- Carries a servomotor's torque to the large gear that swings a robot arm.
- Distances run from the motor's mounting face along its shaft.
- Motor shaft: 22 mm, ending at 58 mm, with a 6 mm wide key and an M8 thread in its end. A collar on it ends at 6 mm.
- Mating wheel: module 2.5, 86 teeth, 20° pressure angle, teeth from 61 to 83 mm, its axis 135 mm from the motor's.
- Torque: 12 N m lasting, about 36 N m peak, in both directions. Speed: up to 4,100 rpm.
- Runs in oil, in a round well of 96 mm that is 105 mm deep. It goes in and out with the motor.
- A reducer follows the wheel, so ordinary backlash is acceptable.
- 60 needed a year.

A centre distance of 135 mm with an 86-tooth wheel of module 2.5 leaves 22 teeth for the pinion. The wheel lies beyond the end of the motor shaft, so the pinion is a long sleeve that carries its teeth out past it.

The blank is turned from 16MnCr5, broached, hobbed and case-hardened, and the bore is ground. The teeth are 28 mm wide against the wheel's 22, so they cover it on both sides. Peak tooth force is 36 / 0.0275 = 1.3 kN, about 72 MPa at the root by the Lewis formula.

The 42 mm hub is smaller than the 48.75 mm root circle, so the hob runs out freely. It reaches back to the motor's collar. The bore is 0.02 mm tight on the shaft, and the keyway carries the torque. The flat outer end gives a wide washer its seat, so a screw in the shaft can draw the pinion home.

The model, in build123d:

```python
"""Swing pinion.

z runs toward the motor, whose mounting face lies at z = 335: a distance s from that face along the shaft is at z = 335 - s.
"""

import math
from collections import namedtuple
from build123d import *

LEAD = 0.5  # lead-in chamfer
TIGHT = 0.02
KEY_PROUD = {4: 1.5, 5: 2, 6: 2.5, 10: 3}
MOTOR_1_Z = 335
Motor = namedtuple("Motor", "body corner length flange flange_t pilot circle screw shaft shaft_l key")
MAIN_MOTOR = Motor(115, 24, 235, 130, 14, 110, 145, 8, 22, 58, 6)
MOTOR_COLLAR = 6
Pair = namedtuple("Pair", "module pinion wheel")
SWING_GEARS = Pair(2.5, 22, 86)
BACKLASH = 0.08
CENTRE_GEAR_Z = 252
SWING_PINION_Z = CENTRE_GEAR_Z - 2


def half_section(profile):
    """Half the section of a round piece, from corners (diameter, z); a third number is a chamfer or, if negative, a radius."""
    with BuildSketch() as flat:
        points = [(p[0] / 2, p[1]) for p in profile]
        add(Face(Wire.make_polygon(points)))
        for (r, z), (_, _, *edge) in zip(points, profile):
            if edge:
                corner = flat.vertices().sort_by_distance((r, z, 0))[0]
                chamfer(corner, edge[0]) if edge[0] > 0 else fillet(corner, -edge[0])
    return Plane.XZ * flat.sketch.face()


def block(x0, x1, y0, y1, z0, z1):
    return Solid.make_box(x1 - x0, y1 - y0, z1 - z0, Plane((x0, y0, z0)))


def prism(outline, z0, z1):
    return Solid.extrude(Pos(0, 0, z0) * outline, (0, 0, z1 - z0))


def keyway(bore, width, z0, z1):
    return block(0, bore / 2 + KEY_PROUD[width] + 0.3, -width / 2, width / 2, z0, z1)


def half_tooth(module, teeth, r):
    """Half the angle that a 20 degree involute tooth spans at radius r."""
    pitch_r, involute = module * teeth / 2, lambda a: math.tan(a) - a
    base_r = pitch_r * math.cos(math.radians(20))
    return (math.pi * module / 2 - BACKLASH) / (2 * pitch_r) + involute(math.radians(20)) - involute(math.acos(min(base_r / r, 1)))


def tip_d(module, teeth):
    return module * (teeth + 2)


def toothed(module, teeth):
    """The outline of a hobbed gear; a tooth stands on +x."""
    pitch_r = module * teeth / 2
    root_r, tip_r = pitch_r - 1.25 * module, pitch_r + module
    foot_r = root_r + 0.42 * module
    edge = lambda r, side, more=0: Vector(r, 0).rotate(Axis.Z, side * math.degrees(half_tooth(module, teeth, r) + more / r))
    flanks = [[edge(root_r, side, 0.2 * module), *(edge(foot_r + (tip_r - foot_r) * k / 6, side) for k in range(7))] for side in (-1, 1)]
    tooth = [Edge.make_spline(flanks[0]), Edge.make_three_point_arc(flanks[0][-1], (tip_r, 0), flanks[1][-1]), Edge.make_spline(flanks[1][::-1]),
             Edge.make_line(flanks[1][0], flanks[0][0].rotate(Axis.Z, 360 / teeth))]
    return Face(Wire([e.rotate(Axis.Z, 360 * k / teeth) for k in range(teeth) for e in tooth]))


CUT = Mode.SUBTRACT


def gear_blank(module, teeth, bore, z0, z1, hub=None):
    """A toothed disc from z0 to z1; hub is (diameter, the station where it ends)."""
    rim = [(tip_d(module, teeth), z0), (tip_d(module, teeth), z1)]
    if hub:
        d, end = hub
        rim = [*rim, (d, z1), (d, end, LEAD)] if end > z1 else [(d, end, LEAD), (d, z0), *rim]
    return [(bore, rim[0][1], LEAD), *rim, (bore, rim[-1][1], LEAD)]


Gear = namedtuple("Gear", "module teeth z0 z1 bore key profile")


def gear(module, teeth, z0, z1, bore, key=0, hub=None):
    return Gear(module, teeth, z0, z1, bore, key, gear_blank(module, teeth, bore, z0, z1, hub))


SWING_PINION_GEAR = gear(SWING_GEARS.module, SWING_GEARS.pinion, SWING_PINION_Z, CENTRE_GEAR_Z + 26, MAIN_MOTOR.shaft - TIGHT, MAIN_MOTOR.key, (42, MOTOR_1_Z - MOTOR_COLLAR))


def hobbed(g, *cuts):
    with BuildPart() as wheel:
        under_roots = tip_d(g.module, g.teeth) - 5 * g.module
        revolve(half_section([(min(d, under_roots), *rest) for d, *rest in g.profile]))
        if g.key:
            add(keyway(g.bore, g.key, g.profile[0][1], max(p[1] for p in g.profile)), mode=CUT)
        for cut in cuts:
            add(cut, mode=CUT)
        add(prism(Face(toothed(g.module, g.teeth).outer_wire(), [Wire.make_circle(under_roots / 2)]), g.z0, g.z1))
    return wheel.part


result = hobbed(SWING_PINION_GEAR)
```
